Design the contact that carries the edge of a 5 mm snap dome in a push switch. The dome's underside has a radius of 15.7 mm. With the board's top and the dome's centre as datum, the middle of that underside must rest at 2.03 mm, so that it can snap past flat onto a centre contact at 1.78 mm. The surrounding plastic floor is at 1.7 mm, at the bottom of a well of 5.15 mm diameter. The plastic is moulded round this part, and its wall's outer face is at x = 5.8 mm. The centre contact is a 2 mm disc with a 0.7 mm wide lead, which runs out along +x at y = 0.55. Solder this part into a 1.0 mm hole at (7, -2.5), through a 1.6 mm board. The load is up to 8 N, the current 0.25 mA, and the yearly need 100,000.

The dome needs firm, level support and room beneath its middle. I give it four pips on a ring instead of a flat face. Each is 0.15 mm high with a 0.3 mm top, at 2.225 mm radius. The dome bears on their outer edges, at 2.375 mm, where its curve has dropped 2.375² / (2 x 15.7) = 0.18 mm; 1.85 + 0.18 puts the middle at 2.03 mm.

The ring measures 3.5 mm inside and 5.4 mm outside, so the well's plastic overlaps its rim by 0.125 mm and holds it down. A 1.5 mm opening lets the centre contact's lead out with 0.4 mm on each side. This part's own 0.7 mm lead runs beside it, also 0.4 mm away, and turns off inside the wall to a terminal with a 0.8 mm pin.

It is stamped from 0.2 mm brass C260 in a progressive die and silver plated; it doesn't have to flex.

CAD program (FreeCAD, mm):

```python
"""Outer contact."""

import math

import FreeCAD as App
import Part
from FreeCAD import Vector

BOARD = 20
BASE_TOP = 4
WELL_FLOOR = 1.7
TERMINAL_PITCH = 2.5
SWITCH_X = 7  # the switch terminals
TERMINAL_W, PIN_W, PIN_SHOULDER, PIN_TAPER, PIN_END = 1.6, 0.8, 0.6, 0.4, -3.9
BEND_R = 0.3
WALL_X = 5.5  # the part inside the wall
CONTACT_T, LEAD_W, LEAD_GAP = 0.2, 0.7, 0.4
OUTER_ID, OUTER_OD, PIP_D, PIP_H, PIP_TURN = 3.5, 5.4, 0.3, 0.15, 55
PIP_R = (OUTER_ID + OUTER_OD) / 4


def terminal(x, top, thickness):
    """A terminal that leaves the base's wall at the height top, and bends down to a solder pin at x."""
    inner, outer = x - thickness / 2, x + thickness / 2
    bend_x, bend_z = inner - BEND_R, top - thickness - BEND_R

    def point(px, pz):
        return Vector(px, -TERMINAL_W, pz)

    def bend(radius):
        d = radius * math.sqrt(0.5)
        return Part.Arc(
            point(bend_x, bend_z + radius),
            point(bend_x + d, bend_z + d),
            point(bend_x + radius, bend_z),
        ).toShape()

    pin = Part.makePolygon([
        point(outer, bend_z),
        point(outer, PIN_END),
        point(inner, PIN_END),
        point(inner, bend_z),
    ])
    tail = Part.makePolygon([
        point(bend_x, top - thickness),
        point(WALL_X, top - thickness),
        point(WALL_X, top),
        point(bend_x, top),
    ])
    profile = Part.Wire(
        [bend(BEND_R + thickness)] + pin.Edges + [bend(BEND_R)] + tail.Edges
    )
    strip = Part.Face(profile).extrude(Vector(0, 2 * TERMINAL_W, 0))
    half = [
        (TERMINAL_W / 2, BASE_TOP),
        (TERMINAL_W / 2, PIN_SHOULDER),
        (PIN_W / 2, PIN_SHOULDER - PIN_TAPER),
        (PIN_W / 2, PIN_END),
    ]
    outline = half + [(-y, z) for y, z in reversed(half)]
    points = [Vector(0, y, z) for y, z in outline]
    face = Part.Face(Part.makePolygon(points + points[:1]))
    return strip.common(face.extrude(Vector(BOARD, 0, 0)))


def pips(z):
    """The forms of the pips, with 45 degree walls, raised from the height z."""
    pip = Part.makeCone(PIP_D / 2 + PIP_H, PIP_D / 2, PIP_H, Vector(PIP_R, 0, z))
    return [
        pip.rotated(Vector(0, 0, 0), Vector(0, 0, 1), PIP_TURN + 90 * i)
        for i in range(4)
    ]


lead_y = (LEAD_GAP + LEAD_W) / 2

bottom = Vector(0, 0, WELL_FLOOR - CONTACT_T)
ring = Part.makeCylinder(OUTER_OD / 2, CONTACT_T, bottom).cut(
    Part.makeCylinder(OUTER_ID / 2, CONTACT_T, bottom)
)
gap_w = LEAD_W + 2 * LEAD_GAP
gap = Part.makeBox(
    OUTER_OD, gap_w, 4 * CONTACT_T,
    Vector(0, lead_y - gap_w / 2, WELL_FLOOR - 2 * CONTACT_T),
)

# the two contacts' leads run side by side, and part inside the wall
lead_end = -TERMINAL_PITCH - TERMINAL_W / 2
lead_points = [
    Vector(x, y, WELL_FLOOR)
    for x, y in [
        (PIP_R, -lead_y + LEAD_W / 2),
        (WALL_X, -lead_y + LEAD_W / 2),
        (WALL_X, lead_end),
        (WALL_X - LEAD_W, lead_end),
        (WALL_X - LEAD_W, -lead_y - LEAD_W / 2),
        (PIP_R, -lead_y - LEAD_W / 2),
    ]
]
lead = Part.Face(Part.makePolygon(lead_points + lead_points[:1])).extrude(
    Vector(0, 0, -CONTACT_T)
)

outer_contact = (
    ring.cut(gap)
    .fuse(lead)
    .fuse(terminal(SWITCH_X, WELL_FLOOR, CONTACT_T).translated(Vector(0, -TERMINAL_PITCH, 0)))
    .fuse(pips(WELL_FLOOR))
    .cut(pips(WELL_FLOOR - CONTACT_T))
    .removeSplitter()
)

result = outer_contact
Part.show(result)
```
